With the flowmeter's cover off, its display lies open to dust and wet fingers. A transparent layer on the front of the display case should close the LCD's opening without hindering the keys.

Measured from the case's axis, the flat front has:
- an LCD opening of 28.6 x 64.6 mm, centred on (2, 0), with the glass 0.8 mm below the front;
- three openings of 12.5 mm square at x -22.5, y 0 and ±16. In each stands a 12 mm square key, level with the front, which travels 0.3 mm inward;
- four notches at 45° to x and y, which begin 39.5 mm from the axis. Snap hooks enter them whenever the display is put back.

The window's glass is 4 mm above the front. Air outside is between -30 and 50 °C. Plan for 3,000 a year.

A film over the keys would have to stretch at every press, so this one is cut out round them and covers only the case and the LCD. It is clear polyester, 0.15 mm thick, held by adhesive. That leaves the foil's edge only 0.15 mm above the keys. The shape is a flat outline, so a laser cuts it from sheet without a tool.

The disc is 78 mm across. Its edge stays 0.5 mm inside the notches, so the hooks cannot catch and lift it. It still laps the corners of the LCD's opening by almost 3 mm.

The cut-outs are 13.2 mm square, which leaves 0.6 mm round each key. They also stand 0.35 mm back from the openings in the case, so the adhesive's edge is kept away from the moving keys. Between neighbouring cut-outs a strip of 2.8 mm remains to stick down.

Over the LCD the film must have no adhesive. The glass is only 0.8 mm below the front, so a firm finger can press the film onto it, and a sticky back would cling there and mark the display. An opening of 29.3 x 65.3 mm, centred on (2, 0), is therefore cut in the adhesive before it is laid on the film. It stands 0.35 mm back from the case's opening all round.

CAD program (OpenSCAD, mm):

```openscad
// Display foil. It covers the display's face and the LCD. The keys stand free in it, kept in by their rims.

$fn = 192;

KEY_X = -22.5;
KEY_Y = [16, 0, -16];
KEY_W = 12;
FOIL_D = 78;
FOIL_T = 0.15;
FOIL_KEY_GAP = 0.6;

module rounded_square(w, r) {
    offset(r = r)
        square(w - 2 * r, center = true);
}

module foil() {
    linear_extrude(height = FOIL_T)
        difference() {
            circle(d = FOIL_D);
            for (y = KEY_Y)
                translate([KEY_X, y])
                    rounded_square(KEY_W + 2 * FOIL_KEY_GAP, 1 + FOIL_KEY_GAP);
        }
}

foil();
```
